Each digit of a robotic hand is closed by a nylon line that a small gearmotor winds up. This piece joins line and motor. Datum: the gearbox's front face, on the shaft's axis.

- Shaft: 3 mm, 2.5 mm across its flat, 10 mm long, the flat starting 1 mm out. The gearbox's 4 mm bush stands 0.7 mm out round it.
- Torque: 0.16 N m at a stall, 0.245 N m for a moment.
- The line is 0.5 mm thick and should be pulled with at least 50 N. It leaves 3.3 mm out from the gearbox.
- It winds 19 mm of travel and up to 13 mm of stretch, and its end is knotted here.
- Room: 10.8 mm diameter to 11 mm out, then a plastic seat of 4.8 mm diameter to 13.8 mm, which can support the free end. Both are open at full width on the palm side, where the spool goes in: there a cover lies 5.9 mm from the axis in the fingers, and nothing in the thumb.
- Five per hand, 100 a year.

The pull fixes the core. At 5 mm diameter the line runs at 2.75 mm radius, and 0.16 N m gives 58 N. That leaves a wall of only 1 mm round the shaft.

A printed spool driven by the flat would be cheaper. But over 9 mm of flat its bore would see about 43 MPa at the edge at a stall and 65 MPa at the peak, enough to crush a print. I turn it from 6061 aluminium instead and drive it with an M3 set screw on the flat, in a hub 4.6 mm long. The bore is 3.02 mm.

The winding space is 2.4 mm wide, enough for the two turns of travel and stretch. The 10 mm flanges leave 0.4 mm to the room's wall, less than the line's thickness. On the room's open side that doesn't hold: the gap is 0.9 mm under the fingers' cover, and the thumb has no cover, so a slack line can slip over a flange there. The motor must stop unwinding as soon as its line is no longer taut. A digit pushed closed by hand slackens its line all the same; only a guard over the open side, less than 0.5 mm from the flanges, would hold it there, and the model doesn't have one yet. The line's end goes through a 1 mm hole along the hub and is knotted on the far side. The loaded nylon bends over one mouth of that hole and its knot bears on the other, and sharp edges there can cut it; so both are rounded by 0.2 mm before anodising, with abrasive cord drawn through the hole, as no countersink reaches the one between the flanges. A 4.6 mm journal runs in the seat and takes part of the line's pull off the motor's bush. Anodising finishes it.

CAD program (build123d, mm):

```python
"""Spool. Cheek, core, hub and journal, for the 3 mm D shaft of a micro metal gearmotor; a set screw on the shaft's flat drives it.
z = 0 is the cheek's outer face, 1 mm out from the gearbox's front face; +z points away from the gearbox."""

from build123d import *

UP = (Align.CENTER, Align.CENTER, Align.MIN)
M3 = 3
LEAD_IN = 0.4
SPOOL_CORE, SPOOL_D, JOURNAL_D, SPOOL_BORE, SPOOL_EDGE = 5, 10, 4.6, 3.02, 0.3
SPOOL_CHEEK = 1
WIND_L = 2.4
HUB_L = 4.6
JOURNAL_L = 4.4
HUB_TOP = SPOOL_CHEEK + WIND_L + HUB_L
SPOOL_L = HUB_TOP + JOURNAL_L
GRUB_Z = HUB_TOP - HUB_L / 2
SPOOL_EYE_D = 1
SPOOL_EYE_R = 3.7
SPOOL_EYE_EDGE = 0.2  # round at both mouths of the line's hole


def corners(sketch, *points):
    return [sketch.vertices().sort_by_distance((*p, 0))[0] for p in points]


def bore(at, way, d, depth, lead=LEAD_IN):
    """A hole with a chamfered mouth."""
    with Locations(Plane(at, z_dir=way)):
        Cylinder(d / 2, depth, align=UP, mode=Mode.SUBTRACT)
        if lead:
            Cone(d / 2 + lead, d / 2, lead, align=UP, mode=Mode.SUBTRACT)


hole, core, rim, journal, hub = SPOOL_BORE / 2, SPOOL_CORE / 2, SPOOL_D / 2, JOURNAL_D / 2, SPOOL_CHEEK + WIND_L
with BuildPart() as spool:
    with BuildSketch(Plane.XZ) as section:
        Polygon((hole, 0), (rim, 0), (rim, SPOOL_CHEEK), (core, SPOOL_CHEEK), (core, hub), (rim, hub), (rim, HUB_TOP),
                (journal, HUB_TOP), (journal, SPOOL_L), (hole, SPOOL_L), align=None)
        chamfer(corners(section, (hole, 0), (rim, 0), (rim, HUB_TOP), (journal, SPOOL_L)), SPOOL_EDGE)
    revolve(axis=Axis.Z)
    bore((0, rim, GRUB_Z), (0, -1, 0), M3, SPOOL_D, 0)
    bore((-SPOOL_EYE_R, 0, HUB_TOP), (0, 0, -1), SPOOL_EYE_D, HUB_L, 0)
    # The hole's mouths are the two smallest circles; rounded before anodising, they don't cut the nylon
    fillet(spool.edges().filter_by(GeomType.CIRCLE).sort_by(SortBy.RADIUS)[:2], SPOOL_EYE_EDGE)

result = spool.part
```
